The front electronics of a washing drone need a cover that sheds spray and comes off without tools. Coordinates: u forward, v left, w up, from the frame's centre.

1. Deck top at w 32, with a sponge seal squeezed to w 34. The deck reaches v ±189 at the sides and begins at u 213 there, at u 255 in the middle; slanting edges run between, from (255, ±121) to (213, ±157). The sponge is 7 mm wide and follows the deck's side and rear edges.
2. A lower shell meets the hood's nose along (u, w): (378, 34), (438, 20), (600, 14).
3. Four ball studs with 4 mm thread-forming stems seat at w 70: (285, ±152), (400, ±100).
4. Two antennas, 20 mm across, reach w 125 at (322, ±158). They need a clear view of the sky, so no metal.
5. Other electronics reach w 83 near u 334.
6. Sun, rain, detergent. 300 a year.

Antennas rule out metal, and sun favours ASA, coloured right through. Vacuum forming would have a cheaper tool, but bosses would have to be glued in and the rim trimmed. I mould it in one shot, 2.5 mm thick.

The flat faces lean inward as they rise, so the shell leaves the mould upward, and rounded edges keep the wall even.

The roof falls away toward the sides, where the antennas stand, so two turrets cover them: 34 mm across at the top, widening by 3° a side, and ending at w 131. Inside, an antenna has 3.5 mm above it and 4.5 mm round it.

Four tapered bosses, 8 mm across, hang from the roof to w 70, with 3.3 mm pilot holes for the stud stems. A raised panel runs down the middle. The front edge is cut along the given seam, which stays open and only sheds water.

Along the slanting deck edges the rim runs parallel to the deck, and its wall stands from 0.6 to 3.2 mm in from the edge, on the 7 mm sponge. Only 9° askew, it would run up to 1.8 mm inside the sponge near each outer end, for about 14 mm, and leave a slit 2 mm high.

The model, in build123d:

```python
"""Hood."""

import functools
from math import radians, tan
from build123d import *

RAIL_H = 60
RAIL_TOP = RAIL_H / 2
WALL, DRAFT, COVER_EDGE, DECK_T = 2.5, 0.7, 5, 2
GASKET_T = 2
DECK_TOP = RAIL_TOP + DECK_T
COVER_RIM = DECK_TOP + GASKET_T
CREST, SHOULDER, BROW, NOSE = (312, 112, 124), (438, 182, 20), (480, 108, 47), (514, 88, 18)
NOSE_SEAM = [(378, COVER_RIM), (438, 20), (600, 14)]
HOOD_FACETS = [((318, 0, 135), (318, 50, 135), (482, 50, 64)), ((318, 58, 135), (482, 52, 64), CREST), (CREST, BROW, (482, 72, 60)), (CREST, BROW, SHOULDER),
               (CREST, (312, 188, 58), SHOULDER), (CREST, (312, 188, 58), (220, 186, 70)), ((212, 189, 32), (312, 188, 58), (378, 189, 32)),
               ((378, 189, 32), (312, 188, 58), SHOULDER), (SHOULDER, BROW, NOSE), ((482, 0, 64), (482, 50, 64), (519, 50, 18)), (NOSE, BROW, (519, 40, 18)),
               ((212, 0, 32), (212, 50, 32), (220, 50, 70))]
HOOD_PANEL = [((318, 0, 138), (318, 50, 138), (482, 50, 67)), ((318, 58, 138), (445, 58, 83), (318, 66, 131)), ((445, 58, 83), (468, 36, 73), (448, 63, 74)),
              ((468, 0, 73), (468, 36, 73), (475, 36, 63)), ((318, 0, 122), (318, 50, 122), (482, 50, 42)), ((312, 0, 100), (312, 50, 100), (312, 50, 140))]
# The bay's second facet meets the deck parallel to its slanting edge, so that the rim stays on the sponge.
HOOD_BAY = [((316, 0, 130), (316, 50, 130), (256, 50, 32)), ((316, 103, 130), (254, 122, 32), (212, 158, 32))]
TURRET_U, TURRET_V, TURRET_TOP, TURRET_D, TURRET_TAPER = 322, 158, 131, 34, 3
HOOD_STUDS, REAR_STUDS = ([(u, s * v) for u, v in pair for s in (-1, 1)] for pair in (((285, 152), (400, 100)), ((-318, 148), (-378, 115))))
STUD_SEAT = DECK_TOP + 38
STUD_BOSS_D = 8
STUD_PILOT = 3.3


def rounded_outline(corners):
    """A sketch through (x, y) or (x, y, radius) corners."""
    with BuildSketch(mode=Mode.PRIVATE) as sketch:
        Polygon(*[c[:2] for c in corners], align=None)
        for c in corners:
            if len(c) > 2:
                fillet(sketch.vertices().sort_by_distance((*c[:2], 0))[0], c[2])
    face = sketch.sketch.face()
    return face if face.normal_at().Z > 0 else -face


def faceted(facets, inside, inset=0.0):
    """The convex body round the point inside that the facets bound, drawn in by inset."""
    body = Solid.make_box(700, 700, 700, Plane(Vector(inside) - (350, 350, 350)))
    for facet in facets:
        for side in (1, -1):
            a, b, c = (Vector(u, side * v, w) for u, v, w in facet)
            normal = (b - a).cross(c - a).normalized()
            normal *= 1 if normal.dot(a - Vector(inside)) > 0 else -1
            if side > 0 or abs(normal.Y) > 1e-6:
                body = body.split(Plane(a - normal * inset, z_dir=normal), Keep.BOTTOM)
    return body


def blended(facets, inside, inset):
    """The same with all its edges rounded."""
    return faceted(facets, inside, COVER_EDGE).offset_3d([], COVER_EDGE - inset)


def beneath(seam):
    """All that lies under a line of (u, w) points, across the whole width."""
    line = [(-900, seam[0][1]), *seam, (900, seam[-1][1])]
    return Solid.extrude(Plane.XZ.offset(-400) * rounded_outline(line + [(900, -500), (-900, -500)]), (0, -800, 0))


def cone(place, d, height, taper):
    """A cone of diameter d at its place, which widens by taper degrees over height along z."""
    return place * Solid.make_cone(d / 2, d / 2 + height * tan(radians(taper)), height)


@functools.cache
def hood_body(inset=0.0):
    with BuildPart(mode=Mode.PRIVATE) as body:
        add(blended(HOOD_FACETS, (350, 0, 50), inset))
        add(faceted(HOOD_PANEL, (400, 0, 96), inset))
        add(faceted(HOOD_BAY, (200, 0, 100), -inset), mode=Mode.SUBTRACT)
        for side in (1, -1):
            add(cone(Pos(TURRET_U, side * TURRET_V, TURRET_TOP - inset) * Rot(180, 0, 0), TURRET_D - 2 * inset, TURRET_TOP - COVER_RIM - 12, TURRET_TAPER))
        split(bisect_by=Plane.XY.offset(-bool(inset)), keep=Keep.TOP)
    return body.part


def stud_bosses(body, studs):
    """Bosses that hang from the hood's roof and take its ball studs."""
    for u, v in studs:
        add(cone(Pos(u, v, STUD_SEAT), STUD_BOSS_D, 80, DRAFT) & body(WALL / 2))
        add(cone(Pos(u, v, STUD_SEAT - 1), STUD_PILOT, 40, -0.5) & body(WALL - 0.2), mode=Mode.SUBTRACT)


with BuildPart() as hood:
    add(hood_body())
    add(hood_body(WALL), mode=Mode.SUBTRACT)
    add(beneath(NOSE_SEAM), mode=Mode.SUBTRACT)
    stud_bosses(hood_body, HOOD_STUDS)

result = hood.part
```
